- Two of these hold a tray of electrical gear inside a machine frame, one above the other. They also tie the frame's two side plates together.
- The side plates' inner faces are 386 mm apart.
- The tray is 2 mm sheet and lies flat against the bar's rear. On each bar it is held by two M6 × 10 screws from behind, 155 mm each side of the middle.
- Tray and gear weigh about 12 kg, shared by both bars.
- The gear gets changed, so the screws must come out and go back without anyone holding a nut in front.
- Dry inside, with some vibration from the drive.
- Yearly need: 60.

About 60 N hangs on each bar, so strength does not set the section. The threads do. A screw 10 mm long reaches 8 mm past the tray, and flat bar 8 mm thick uses all of that: 1.3 diameters of M6 thread in steel, with no loose nuts.

The bar is 30 mm high, which leaves 12 mm of metal above and below each thread. It is sawn to 386 mm from S235, so that it fits between the side plates and can be welded to them as a tie. Both M6 holes are drilled in a jig, because the tray's holes have only 0.6 mm of play.

CAD program (CadQuery, mm):

```python
"""Panel bar."""

import cadquery as cq

FRAME_Y = 193
PANEL_BAR_HOLES = (-155, 155)


def make_panel_bar():
    """Ties the side plates and carries the tray. Drawn lying on its front: y points up in the machine, and the tray lies against z = 8."""
    return (
        cq.Workplane("XY")
        .box(2 * FRAME_Y, 30, 8, centered=(True, True, False))
        .faces(">Z")
        .workplane()
        .pushPoints([(y, 0) for y in PANEL_BAR_HOLES])
        .hole(6)
    )


result = make_panel_bar()
```
